Four posts tie the two metal trays that hold a power station's battery, one tray below and one above. Datum: the lower tray's floor, under the battery's centre. The posts stand at x = ±107, y = ±28 mm. Each tray is 2 mm sheet with 4.5 mm holes there, and the lower one lies on a 2 mm base plate with matching holes.

The battery is 202 mm long in x, 152 mm high, and weighs 6.5 kg. It sits between soft pads of 5 and 3 mm, which should be squeezed by 1 mm in all. When the station is carried by its handle, x points up and down, so two posts bear the battery's weight; allow three times that for jolts. The top tray comes off to change the battery. 800 posts a year.

Length follows from the stack: 152 + 5 + 3 - 1 = 159 mm. The screws then pull the trays down onto the posts, and the squeeze is right without a torque setting.

The battery's end lies 6 mm from the posts' axes. A 10 mm bar leaves 1 mm of play and catches the battery as soon as it slides. Under jolts two posts share 3 x 64 = 191 N. Only the posts hold the top tray, so count each of the two as a cantilever from its foot, with no help from the tray. Spread along a post, 96 x 159 / 2 = 7,600 N·mm on the tapped end's section modulus of 96 mm³ is 79 MPa, a third of the 240 MPa at which 6061-T6 yields. The screw at the foot holds this moment at the post's radius of 5 mm with about 1,500 N, which an M4 bears.

So a sawn piece of bright bar is enough, with no turning. Both ends are tapped M4, 10 mm deep. That takes 8 mm of screw below, through tray and base plate, and as much above, where the screws come out for a battery change.

The part in OpenSCAD (millimetres):

```openscad
// Battery post. Its origin is the middle of its lower end, which stands on the lower tray's floor; z points up.

$fn = 96;

BATTERY_SIZE = [202, 88, 152];
BATTERY_PAD = 5;
POST_D = 10;
POST_LENGTH = BATTERY_SIZE[2] + BATTERY_PAD + 2;
TAP_DEPTH = 10;
eps = 0.01;

// A hole that goes up from z = 0.
module hole(d, depth) {
    translate([0, 0, -eps])
        cylinder(d = d, h = depth + eps);
}

module tapped_hole() {
    hole(4, TAP_DEPTH);
    hole(3.3, TAP_DEPTH + 3);
}

difference() {
    cylinder(d = POST_D, h = POST_LENGTH);
    tapped_hole();
    translate([0, 0, POST_LENGTH])
        mirror([0, 0, 1])
            tapped_hole();
}
```
